On the 1.5 mm shaft of a small servo motor, a pinion drives the first wheel of the gear train, at about 29,900 rpm unloaded and with 11.2 mN·m at stall. The wheel has 51 teeth of module 0.3, 20° pressure angle and a profile shift of +0.2. It lies 9.2 mm away, and its teeth occupy 2.85 to 3.75 mm above the motor's mounting face. The shaft ends at 4.1 mm. When the motor is fitted, the pinion is already on its shaft and enters a 4.2 mm round hole that closes at 4.5 mm, so all of it must fit inside. The reduction should be at least 5.5, and grease is present.

Nine teeth give 51 / 9 = 5.67. So small a pinion loses its roots if cut at standard depth, so I shift the profile by +0.4. The root circle grows from 1.95 to 2.19 mm and leaves 0.35 mm of metal round the bore instead of 0.23 mm. The tips reach 3.54 mm and pass the 4.2 mm hole with 0.33 mm a side.

The tooth force is only 11.2 / 1.35 = 8.3 N, roughly 100 MPa at the root over the wheel's 0.9 mm face. Brass carries that, cuts cleanly at this size and needs no hardening, so I turn and hob it from C360 bar.

The length is 2.2 mm, from 1.9 mm up to the shaft's end. It overlaps the wheel on both sides and grips more of the shaft than the mesh alone would. The bore is 1.485 mm for a press fit, with a small countersink where the shaft enters.

The part in build123d (millimetres):

```python
"""Motor pinion. z = 0 is the end where the shaft enters, 1.9 mm above the motor's mounting face."""

from collections import namedtuple
from math import acos, cos, degrees, pi, radians, sin, tan
from build123d import *

EDGE = 0.15
PIN_D = 1.5
PIN_PRESS = 0.015
TIGHT_BORE = PIN_D - PIN_PRESS
Gear = namedtuple("Gear", "module teeth shift", defaults=(0,))
MOTOR_PINION = Gear(0.3, 9, 0.4)
PRESSURE_ANGLE, BACKLASH = 20, 0.012
MOTOR_PINION_L = 2.2


def level(z):
    return Plane.XY.offset(z)


def polar(r, angle):
    return r * cos(radians(angle)), r * sin(radians(angle))


def tip_d(gear):
    return gear.module * (gear.teeth + 2 + 2 * gear.shift)


def root_d(gear):
    return gear.module * (gear.teeth - 2.5 + 2 * gear.shift)


def base_d(gear):
    return gear.module * gear.teeth * cos(radians(PRESSURE_ANGLE))


def half_tooth(gear, d):
    """Half the angle of an involute tooth on the circle d."""
    pressure, roll = radians(PRESSURE_ANGLE), acos(min(base_d(gear) / d, 1))
    thickness = gear.module * (pi / 2 + 2 * gear.shift * tan(pressure)) - BACKLASH
    return degrees(thickness / (gear.module * gear.teeth) + tan(pressure) - pressure - tan(roll) + roll)


def teeth(gear):
    """The outline of a spur gear, with a tooth on +x."""
    root, tip, pitch = root_d(gear), tip_d(gear), 360 / gear.teeth
    foot = max(root, base_d(gear))
    flank = [(d / 2, half_tooth(gear, d)) for d in (foot, (2 * foot + tip) / 3, tip)]
    edges = []
    for k in range(gear.teeth):
        rising, falling = ([polar(r, k * pitch + side * a) for r, a in flank] for side in (-1, 1))
        gap = [polar(root / 2, k * pitch + flank[0][1]), polar(root / 2, (k + 1) * pitch - flank[0][1])]
        edges += [Edge.make_three_point_arc(*rising), Edge.make_line(rising[2], falling[2]), Edge.make_three_point_arc(*falling[::-1]), Edge.make_line(*gap)]
        if foot > root:
            edges += [Edge.make_line(falling[0], gap[0]), Edge.make_line(gap[1], polar(foot / 2, (k + 1) * pitch - flank[0][1]))]
    return Face(Wire(edges))


with BuildPart() as part:
    extrude(teeth(MOTOR_PINION), MOTOR_PINION_L)
    with Locations(-level(0)):
        CounterSinkHole(TIGHT_BORE / 2, TIGHT_BORE / 2 + EDGE, MOTOR_PINION_L, 90)

result = part.part
```
